- Job: the middle layer of a servo's case. It carries the motor's heat outside and houses the electronics.
- Datum: middle of the lower face, z up. The bottom cover's rim bears on it at z = 0 and the gear deck at z = 9.6, both 39 × 18.4 mm. Outside them the edges of the bottom and top covers, 40.8 × 20.2 mm with R1.5 corners, stand 0.6 off its end faces, and a seal 0.75 wide is squeezed in each gap.
- Motor: a 16 mm can, upright at x = −10.9, from z = 0.3 up through the top. It gives off 2.4 W for long periods.
- Four 1.7 mm screws pass through at (±18, ±7.7) and clamp the layers.
- Circuit board: 1 mm thick, x from −1.2 to 15.4, 17.2 wide, with a tongue 9.6 wide to x = 18.8. It comes from below and must stop with its top at z = 1.8.
- A sensor hangs from above at x = 11.4, down to z = 3.7 with its screw heads, with ears and posts out to y = ±7.6.
- Wet tracks, up to 40 °C.
- Quantity: 100,000 a year.

Heat decides the material. Aluminium 6063 spreads 2.4 W over the whole outer wall, where a plastic would insulate the motor. Nearly every feature runs straight through from face to face, so the part is a slice of an extruded profile. It is sawn, faced for the seals, and anodised against wet.

The cradle is 16.1 mm, milled for an even 0.05 gap round the can. A wall of 1.4 separates it from the bay. The bay is 15.6 wide, which clears the sensor's posts by 0.2 a side.

The screw channels are 2.05 mm and open through slits of 1.3 into the cradle or the bay. The die then needs no thin core for each channel, and a 1.7 screw still can't slip out sideways.

One pocket, 1.8 deep and 17.4 wide, is milled into the lower face. It leaves a ledge 0.9 wide along each side that stops the board, and 1.4 of wall outside it. The outer edges are broken by 0.15.

The part in CadQuery (millimetres):

```python
"""Middle case."""

import math
import cadquery as cq

CASE_L = 40.8
CASE_W = 20.2
CASE_R = 1.5
MIDDLE_H = 9.6
MOTOR_X, OUTPUT_X = -10.9, 11.4
SCREW_X = 18
SCREW_Y = 7.7
SCREW_SPOTS = [(i * SCREW_X, j * SCREW_Y) for i in (-1, 1) for j in (-1, 1)]
CRADLE_D, CRADLE_T, END_T, BAY_W, BAY_R, BAY_CORNER_R = 16.1, 1.4, 1.4, 15.6, 1.6, 0.4
PORT_D, PORT_WALL, PORT_SLIT = 2.05, 1.35, 1.3  # screw channels of the profile
LEDGE_DEPTH, LEDGE_R = 1.8, 1.6
EDGE_BREAK = 0.15
BOARD_X0 = -1.2
BOARD_X1 = 15.4
BOARD_W = 17.2
BOARD_PLAY = 0.1


def corner_blocks(reach, radius):
    """Fills each corner of the case to that reach inside its screw, rounded toward the middle."""
    size = 8
    shift = size / 2 - reach
    return (
        cq.Workplane("XY")
        .rarray(2 * (SCREW_X + shift), 2 * (SCREW_Y + shift), 2, 2)
        .rect(size, size)
        .extrude(MIDDLE_H)
        .edges("|Z")
        .fillet(radius)
    )


def make_bay():
    """The bay for the electronics, between the motor cradle and the far end."""
    wall_r = CRADLE_D / 2 + CRADLE_T
    x0 = MOTOR_X + math.sqrt(wall_r**2 - (BAY_W / 2) ** 2)
    x1 = CASE_L / 2 - END_T
    return (
        cq.Workplane("XY")
        .moveTo(x0, -BAY_W / 2)
        .lineTo(x1, -BAY_W / 2)
        .lineTo(x1, BAY_W / 2)
        .lineTo(x0, BAY_W / 2)
        .threePointArc((MOTOR_X + wall_r, 0), (x0, -BAY_W / 2))
        .close()
        .extrude(MIDDLE_H)
        .cut(corner_blocks(PORT_D / 2 + PORT_WALL, BAY_R))
        .edges("|Z")
        .edges("<X")
        .fillet(BAY_R)
        .edges("|Z")
        .filter(lambda e: e.Center().x > 0 and (abs(e.Center().y) > BAY_W / 2 - 0.01 or e.Center().x > x1 - 0.01))
        .fillet(BAY_CORNER_R)
    )


LEDGE_X0, LEDGE_X1, LEDGE_W = BOARD_X0 - BOARD_PLAY, BOARD_X1 + BOARD_PLAY, BOARD_W + 2 * BOARD_PLAY


def make_middle_case():
    # The extruded section: a motor cradle, a bay for the electronics and four screw channels
    case = (
        cq.Workplane("XY")
        .box(CASE_L, CASE_W, MIDDLE_H, centered=(True, True, False))
        .edges("|Z")
        .fillet(CASE_R)
        .faces("|Z")
        .edges()
        .chamfer(EDGE_BREAK)
        .cut(make_bay())
        .cut(cq.Workplane("XY").center(MOTOR_X, 0).circle(CRADLE_D / 2).extrude(MIDDLE_H))
        .cut(cq.Workplane("XY").pushPoints(SCREW_SPOTS).circle(PORT_D / 2).extrude(MIDDLE_H))
    )
    for x, y in SCREW_SPOTS:
        bearing = math.degrees(math.atan2(-y, (MOTOR_X if x < 0 else OUTPUT_X) - x))
        slit = (
            cq.Workplane("XY")
            .box(PORT_D + PORT_WALL, PORT_SLIT, MIDDLE_H, centered=(False, True, False))
            .rotate((0, 0, 0), (0, 0, 1), bearing)
            .translate((x, y, 0))
        )
        case = case.cut(slit)
    ledge = (  # ledge for the board
        cq.Workplane("XY")
        .box(LEDGE_X1 - LEDGE_X0, LEDGE_W, LEDGE_DEPTH, centered=(False, True, False))
        .edges("|Z")
        .fillet(LEDGE_R)
        .translate((LEDGE_X0, 0, 0))
    )
    return case.cut(ledge)


result = make_middle_case()
```
